- Closes one end of a treadmill roller and carries it on its bearing.
- Roller: steel tube, 60 mm bore, 69.2 mm outside at the end. Datum: the tube's end face.
- Bearing: sealed ball bearing 20 × 42 × 12, its outer face 5 mm outside the datum.
- A fixed 20 mm axle runs through. A 25 mm distance tube around it, inside the roller, bears on the inner ring.
- The axle's support block begins 38 mm outside the datum.
- Load: about 1 kN radial from the running belt, at 240 rpm. No drive torque passes here.
- Indoors, with belt dust and wax.
- 180 a year.

The cap has to hold a 42 mm bearing true inside a 60 mm tube, so it is a round part with all its fits on one axis. Turning from 6061 bar suits that and 180 a year.

A 59.8 mm spigot goes 25 mm into the tube and is bonded. The 0.1 mm gap all round leaves room for adhesive, and the length keeps the cap square. Outside, a 5 mm flange stops against the tube's end and matches its 69.2 mm diameter, so no step can catch the belt.

The bearing seat is 41.98 mm, a light press, and 12 mm deep from the outer face, so the bearing sits flush. That puts most of the bearing inside the tube, where almost 9 mm of aluminium backs it. Behind it the bore narrows to 36 mm. This leaves a 3 mm shoulder for the outer ring and clears the 25 mm distance tube. The cap is anodised.

The model, in FreeCAD:

```python
"""Roller cap."""

import FreeCAD as App
import Part
from FreeCAD import Vector

LEAD_IN = 0.5
BEARING_SEAT = 41.98  # 42 N7, for a 6004
ROLLER_D = 70
ROLLER_WALL = 5
ROLLER_CROWN = 0.4
CAP_FLANGE = 5


def turn(*profile):
    """Revolves corners (radius, z) about Z."""
    points = [Vector(r, 0, z) for r, z in profile]
    face = Part.Face(Part.makePolygon(points + points[:1]))
    return face.revolve(Vector(0, 0, 0), Vector(0, 0, 1), 360)


def seat(d, depth, origin):
    """A bore with a lead-in."""
    bore = turn((0, -depth), (d / 2, -depth), (d / 2, -LEAD_IN), (d / 2 + LEAD_IN, 0), (0, 0))
    return bore.translated(origin)


def roller_cap(d, flange):
    r = ROLLER_D / 2 - ROLLER_WALL - 0.1
    body = turn((18, -25), (r - 1, -25), (r, -24), (r, 0), (d / 2, 0), (d / 2, flange - LEAD_IN), (d / 2 - LEAD_IN, flange), (18, flange))
    return body.cut(seat(BEARING_SEAT, flange - CAP_FLANGE + 12, Vector(0, 0, flange)))


cap = roller_cap(ROLLER_D - 2 * ROLLER_CROWN, CAP_FLANGE)

result = cap
Part.show(result)
```
